- Locks a live brass contact into a nylon panel connector on a solar combiner box. The contact is pushed in from inside the box and must then stay when a plug is pushed on from outside.
- Datum: the body's locking shoulder, which faces the plug. Plus is towards the plug.
- Body: behind the datum, a neck narrows from 5.74 mm at its entry to 5.5 mm at the shoulder. Ahead of the datum the bore is 6.2 mm.
- Contact: a 5.2 mm shank with a groove 4.2 mm in diameter, from 0 to +2.5 mm once home.
- The part is put on the contact first, travels through the neck with it and locks without a tool.
- Load: the plug's push towards the inside of the box, assumed 50 N until measured.
- Plastics round live metal must be self-extinguishing. Outdoor air is -20 to 40 °C, and the box runs warmer inside.
- Quantity: 160,000 a year.

This part must shrink to pass a 5.5 mm neck, then grow to catch its edge. I make it a split cone, moulded in PA6 V0, which is springy and self-extinguishing.

Between groove and neck there is (5.5 - 4.2) / 2 = 0.65 mm, so the wall is 0.6 mm. A plain ring of that wall, 6.2 mm outside, would have a 5 mm bore and barely touch the end of the groove under the 5.2 mm shank. The cone's narrow end has a 4.24 mm bore and meets it squarely. That end, 5.44 mm outside, also leads into the neck.

The wide end springs out to 6.2 mm and overlaps the shoulder by 0.35 mm all round, except at the split. That is about 5.4 mm², so 50 N presses with 9 MPa.

Closing the wide end by 0.7 mm in diameter uses π x 0.7 = 2.2 mm of the 2.8 mm split. The split also lets the ring snap onto the groove from the side. At 2.3 mm long it has 0.2 mm of play there. Inside and outside taper the same way, so it leaves the mould without slides.

The part in CadQuery (millimetres):

```python
"""Retainer. A split cone: it closes into the contact's groove to pass the body's neck."""

import cadquery as cq

GROOVE_D = 4.2
RETAINER_D = 6.2
RETAINER_L = 2.3
RETAINER_T = 0.6
RETAINER_GAP = 2.8

r = GROOVE_D / 2 + 0.02
ring = (
    cq.Workplane("XZ")
    .polyline([
        (RETAINER_D / 2 - RETAINER_T, 0),
        (RETAINER_D / 2, 0),
        (r + RETAINER_T, RETAINER_L),
        (r, RETAINER_L),
    ])
    .close()
    .revolve(360, (0, 0, 0), (0, 1, 0))
)
gap = cq.Workplane("XY").box(RETAINER_D, RETAINER_GAP, RETAINER_L, centered=(False, True, False))

result = ring.cut(gap)
```
